Customers fix their load to an electric cylinder by this piece, which closes the front of its hollow rod. Distances are from the shoulder that the load's fitting can seat against.
- Ahead of the shoulder: an ISO 15552 rod thread, M10 × 1.25, 22 mm long.
- Behind it: the rod, a polished tube 15.95 outside, with its end face 7.5 back and an M14 × 1 thread 18 deep inside.
- With the rod fully in, the cylinder's nose is 8 back.
- At assembly the nose is pushed on over this piece. Its bush has a 16.03 bore, and its wiper's lip is 15.45.
- A spanner must hold the rod against turning while a nut is tightened on the thread. The polished tube may not be gripped.
- 300 N, push and pull, without side load.
- Exposed, indoors. 1,500 a year.

Everything between tube and shoulder has to fit in 7.5 mm. A 1 mm collar takes the tube's end face, and a 6.5 mm neck takes the spanner. The neck is 13 round with four flats 11 across, so a spanner finds a grip every quarter turn.

I turn it from stainless 303 bar, which cuts freely and needs no plating on threads that stay exposed.

- **Collar:** 15.8 across, so it passes the 16.03 bush. Its 0.5 chamfer starts at 14.8, smaller than the wiper's lip, and opens the lip without cutting it.
- **Plug:** M14 × 1, 16 long, which leaves 2 mm free at the bottom of the tube's thread. A 12.6 relief behind the collar lets the collar seat flat.
- **Stud:** a relief 1.5 wide and 8.3 across lets a fitting screw right up to the shoulder. It is the weakest section, 54 mm², and carries 300 / 54 = 5.6 MPa.

The model, in CadQuery:

```python
"""Rod end. z = 0 is the collar's face against the tube; the shoulder is at z = 7.5 and the stud points to +Z."""

import cadquery as cq

EDGE = 0.5
TUBE_D = 16
STUD_D = 10
STUD_L = 22
NECK_D = 13
NECK_L = 6.5
FLATS = 11
COLLAR_T = 1
PLUG_D = 14
PLUG_L = 16
RELIEF_W = 1.5
COLLAR_D = 15.8
STUD_AT = COLLAR_T + NECK_L


def stepped(*steps, chamfer=EDGE):
    """The contour [(d, z), ...] of a turned piece from its steps (d, from, to), chamfered at both ends."""
    points = [(d, z) for d, start, end in steps for z in (start, end)]
    (d0, z0), (d1, z1) = points[0], points[-1]
    return [(d0 - 2 * chamfer, z0), (d0, z0 + chamfer), *points[1:-1], (d1, z1 - chamfer), (d1 - 2 * chamfer, z1)]


ROD_END = stepped((PLUG_D, -PLUG_L, 0), (COLLAR_D, 0, COLLAR_T), (NECK_D, COLLAR_T, STUD_AT), (STUD_D, STUD_AT, STUD_AT + STUD_L), chamfer=0.8)
ROD_END[4:5] = [(COLLAR_D, COLLAR_T - EDGE), (COLLAR_D - 2 * EDGE, COLLAR_T)]  # the collar leads into the bush and the wiper
ROD_END_GROOVES = [(12.6, -RELIEF_W, 0), (8.3, STUD_AT, STUD_AT + RELIEF_W)]


def groove(d, start, end):
    return cq.Workplane("XY").workplane(offset=start).circle(3 * d / 2).circle(d / 2).extrude(end - start)


part = (
    cq.Workplane("XZ")
    .polyline([(0, ROD_END[0][1]), *[(d / 2, z) for d, z in ROD_END], (0, ROD_END[-1][1])])
    .close()
    .revolve(360, (0, 0, 0), (0, 1, 0))
)
for sizes in ROD_END_GROOVES:
    part = part.cut(groove(*sizes))

flats = (
    cq.Workplane("XY")
    .transformed(offset=(0, 0, COLLAR_T), rotate=(0, 0, 45))
    .circle(TUBE_D)
    .rect(FLATS, FLATS)
    .extrude(NECK_L)
)

result = part.cut(flats)
```
